One finger should release and draw out a robot's dust bin. Design that button, 20,000 a year. Datum: robot's centre on the floor, y forward.

It moves up and down in a well 34.6 wide, open to the rear at body radius 157.5. Keep behind y -134, where the lid's catch works. Each side of the well has an upright slot, 1.9 deep, from y -147.3 to -151.7, from z 18 up to z 64. These sizes of well and slots hold at z 64; both narrow downward by 0.6 degrees on each side.

Upward it stops on a lip at z 60; the bin stops it 4 mm lower. A spring, 7 outside and 5.8 inside, stands at y -146 and pushes up with 2.4 N, or 4.5 N when pressed.

The bin must latch by itself behind the robot's fixed rim: lower edge z 66.4, inner radius 154.7. The way up is a slot in the bin's cap, 14.6 wide, behind y -141.2. Seals push the bin rearward with 7 N.

Pressing down and pulling back should be one movement, so the button is a scoop. The face is 34 x 22, with a hollow of about 30 x 18 that takes a fingertip. It is moulded in ABS, with walls of about 2.

On top stands a barb 14 wide. It rises to z 68.6, 2.2 above the rim's edge, and its back is curved to the rim's radius, so that it bears along its width. Pressed 4 mm, it clears the edge by 1.8. Its front is a 12 degree ramp, which pushes the button down as the bin slides home. Three ribs back it in place of a solid block.

The finger seldom pushes right over the spring, which could make a short slide cock and jam. So the two side rails are 40 long, from z 24 to 63.8. They taper as their slots do. With 0.16 of play on each side, they can tilt by only 0.5 degrees. A short ring underneath centres the spring.

The part in OpenSCAD (millimetres):

```openscad
// Bin button. A finger scoop that slides down; its barb, with a 12 degree ramp in front, stands behind the shell's rim. Its rails reach up to the barb, so that it cannot cock.

$fn = 96;
ROUND = 1440;  // facets of the large radii
eps = 0.01;

DRAFT = 0.6;
BODY_R = 157.5;
BIN_TOP_Z = 66;
BUTTON_X = 17;
BUTTON_Z = [38, 60];
BUTTON_Y = -136;
BIN_SPRING_Y = -146;
BIN_SPRING_D = 7;
// its back follows the shell's rim
BARB_X = 7;
BARB_R = 154.65;
BARB_Y = -141.5;
BARB_Z = 68.6;
// the button's two rails
GUIDE_X = 19;
GUIDE_Y = [-151.5, -147.5];
GUIDE_Z = [24, 63.8];

low = BUTTON_Z[0];
high = BUTTON_Z[1];

// A block that is true to its outline at z0 and leans in toward z1 (out, if the draft is negative).
module prism(x0, x1, y0, y1, z0, z1, draft = DRAFT) {
    h = abs(z1 - z0);
    lean = 2 * h * tan(draft);
    translate([(x0 + x1) / 2, (y0 + y1) / 2, z0])
        mirror([0, 0, z1 < z0 ? 1 : 0])
            linear_extrude(height = h, scale = [1 - lean / (x1 - x0), 1 - lean / (y1 - y0)])
                square([x1 - x0, y1 - y0], center = true);
}

// A large disc about the bin's axis, with the same draft.
module disc(r, z0, z1) {
    h = abs(z1 - z0);
    translate([0, 0, z0])
        mirror([0, 0, z1 < z0 ? 1 : 0])
            cylinder(h = h, r1 = r, r2 = r - h * tan(DRAFT), $fn = ROUND);
}

module body() {
    intersection() {
        prism(-BUTTON_X, BUTTON_X, -165, BUTTON_Y, high, low);
        disc(BODY_R + 0.5, high, low);
    }
}

module guides() {
    for (side = [0, 1], end = GUIDE_Z)
        mirror([side, 0, 0])
            prism(BUTTON_X - 2, GUIDE_X, GUIDE_Y[0], GUIDE_Y[1], high, end);
}

// A ramp on three ribs, joined along the back.
module barb() {
    difference() {
        intersection() {
            rotate([90, 0, 90])
                translate([0, 0, -10])
                    linear_extrude(height = 20)
                        polygon([
                            [-160, high - 1],
                            [BARB_Y, high - 1],
                            [BARB_Y - 0.1, BIN_TOP_Z],
                            [0.8 - BARB_R, BARB_Z],
                            [-160, BARB_Z]
                        ]);
            prism(-BARB_X, BARB_X, -160, -140, high - 1, BARB_Z + 1);
            disc(BARB_R, high - 1, BARB_Z + 1);
        }
        // the gaps between the ribs
        for (side = [0, 1])
            mirror([side, 0, 0])
                prism(1, BARB_X - 2, 2.4 - BARB_R, -130, high - 1 - eps, BARB_Z + 1, -DRAFT);
    }
}

module spring_seat() {
    translate([0, BIN_SPRING_Y, low - 3])
        difference() {
            cylinder(h = 3 + eps, d = BIN_SPRING_D - 1.4);
            translate([0, 0, -eps])
                cylinder(h = 3 + 3 * eps, d = 3);
        }
}

// The finger scoop, with drafted walls and a rounded floor.
module button_scoop() {
    r = 1.5;      // upright corners, at the mouth
    floor_r = 1;  // around the floor
    z0 = BODY_R + 1;
    z1 = -BUTTON_Y + 2;
    arc_z = z1 + floor_r;
    arc_x = r - (z0 - arc_z) * tan(DRAFT) - floor_r / cos(DRAFT);
    steps = 24;

    rotate([90, 0, 0])
        hull()
            for (x = [-BUTTON_X + 2 + r, BUTTON_X - 2 - r],
                 y = [low + 2.2 + r, high - 2 - r])
                translate([x, y, 0])
                    rotate_extrude()
                        polygon(concat(
                            [[0, z1], [0, z0], [r, z0]],
                            [for (i = [0 : steps])
                                let (a = DRAFT + (90 - DRAFT) * i / steps)
                                [arc_x + floor_r * cos(a), arc_z - floor_r * sin(a)]]
                        ));
}

difference() {
    union() {
        body();
        guides();
        barb();
        spring_seat();
    }
    button_scoop();
}
```
